- Keeps a felt filter bag off the drive unit inside a pool cleaner's body, so that water can pass through the felt there too.
- Datum: the drive's axis, which is level, at the middle of the body; x runs along it.
- Drive unit: reaches 46 mm from the axis to both sides and below, and rises above it.
- Bag: its felt passes below and up both sides, 51.5 mm from the axis.
- End clips: curved slots between radii 47.7 and 49.8 mm, 42.5° to each side of the lowest point. Their lips start at x ±132 and their floors are at x ±141.
- Two 40 mm foam floats lie on its floor at x ±24 and are tied to it; 0.4 N of lift each.
- The pump may press the felt inward with up to 5 kPa when the bag is blocked.
- Chlorinated water; 3,000 a year.

Between drive and felt there are 5.5 mm, so the screen is thin sheet that follows the drive: a U of 48 mm inner radius with upright sides. Stainless steel 316, 1.5 mm thick, leaves 2 mm on each side. It resists chlorinated water, and can be punched and cut flat, then bent cold over a form. Its holes and edges are deburred, so that they don't cut the felt or the ties.

Holes of 6 mm at 12 mm pitch open 28.3 / 144 = 20 % of the field. They also take the floats' ties.

The body of the U ends at x ±130, clear of the clips' lips. Only a tongue at the bottom of each end runs on to ±140, into the curved slot.

The sides stand 55 mm above the axis with free edges. Polypropylene of the same thickness, with holes of 8 mm, would be lighter but far too weak. At the row of holes 8 mm above the axis a third of the sheet would be left, and 5 kPa on the 47 mm above it would give 5.5 / 0.125 = 44 MPa. Further down it grows: the lowest point is 115 mm in a straight line from the free edge, which would give up to 33 / 0.125 = 264 MPa, against the 30 or so that polypropylene stands. A fully blocked bag could fold such sides in, and nobody can be relied on to empty it before that.

So the sheet is steel, and its holes are only 6 mm. Half of the sheet is left between them, and 33 / 0.1875 = 176 MPa stays below the 205 MPa at which the steel yields: the sides may lean on the drive, but spring back. The screen weighs 6 N more under water than one of polypropylene. The cleaner has two, so it weighs about 7 + 2 x 6 = 19 N there instead of 7: some 5 N on each of its four brush rollers, which they bear easily. Out of the water the two add 1.3 kg to what is lifted.

The model, in CadQuery:

```python
"""Filter screen, of stainless steel sheet. The drive's axis runs along x at z = 95, and z points up."""

import math
import cadquery as cq

DRIVE_Z = 95
SCREEN_R, SCREEN_THICKNESS, SCREEN_HALF, SCREEN_TOP = 48, 1.5, 130, 150
MESH_HOLE, MESH_PITCH, TONGUE_END, TONGUE_ANGLE = 6, 12, 140, 42  # the holes leave half of the sheet, to bear a blocked bag
SIGNS = (-1, 1)


def polar(radius, degrees):
    return radius * math.cos(math.radians(degrees)), radius * math.sin(math.radians(degrees))


def trough(radius, top, half):
    """A U across the body: round about the drive's axis, with upright sides."""
    return (
        cq.Workplane("YZ", origin=(-half, 0, 0))
        .moveTo(-radius, top)
        .lineTo(-radius, DRIVE_Z)
        .threePointArc((0, DRIVE_Z - radius), (radius, DRIVE_Z))
        .lineTo(radius, top)
        .close()
        .extrude(2 * half)
    )


SCREEN_MIDDLE = SCREEN_R + SCREEN_THICKNESS / 2
MESH_COLUMNS = [k * MESH_PITCH for k in range(-10, 11)]
MESH_ROWS = [(k + 0.5) * MESH_PITCH for k in range(-6, 6)]  # round the U from its keel
MESH_HEIGHTS = [DRIVE_Z + 8 + k * MESH_PITCH for k in range(4)]  # up the sides

# the tongues that lie in the clips
wedge = [(0, DRIVE_Z), *((y, DRIVE_Z + z) for y, z in (polar(2 * SCREEN_R, -90 + s * TONGUE_ANGLE) for s in SIGNS))]
tongues = trough(SCREEN_R + SCREEN_THICKNESS, SCREEN_TOP, TONGUE_END).intersect(
    cq.Workplane("YZ", origin=(-TONGUE_END, 0, 0)).polyline(wedge).close().extrude(2 * TONGUE_END)
)

screen = (
    trough(SCREEN_R + SCREEN_THICKNESS, SCREEN_TOP, SCREEN_HALF)
    .union(tongues)
    .cut(trough(SCREEN_R, SCREEN_TOP, TONGUE_END))
)

# the mesh in the upright sides, through both at once
side_reach = SCREEN_MIDDLE + 2
screen = screen.cut(
    cq.Workplane("XZ", origin=(0, side_reach, 0))
    .pushPoints([(x, z) for x in MESH_COLUMNS for z in MESH_HEIGHTS])
    .circle(MESH_HOLE / 2)
    .extrude(2 * side_reach)
)

# the mesh in the round, row by row
keel_row = (
    cq.Workplane("XY", origin=(0, 0, DRIVE_Z - SCREEN_MIDDLE - 2))
    .pushPoints([(x, 0) for x in MESH_COLUMNS])
    .circle(MESH_HOLE / 2)
    .extrude(4)
)
for along in MESH_ROWS:
    angle = math.degrees(along / SCREEN_MIDDLE)
    screen = screen.cut(keel_row.rotate((0, 0, DRIVE_Z), (1, 0, DRIVE_Z), angle))

result = screen
```
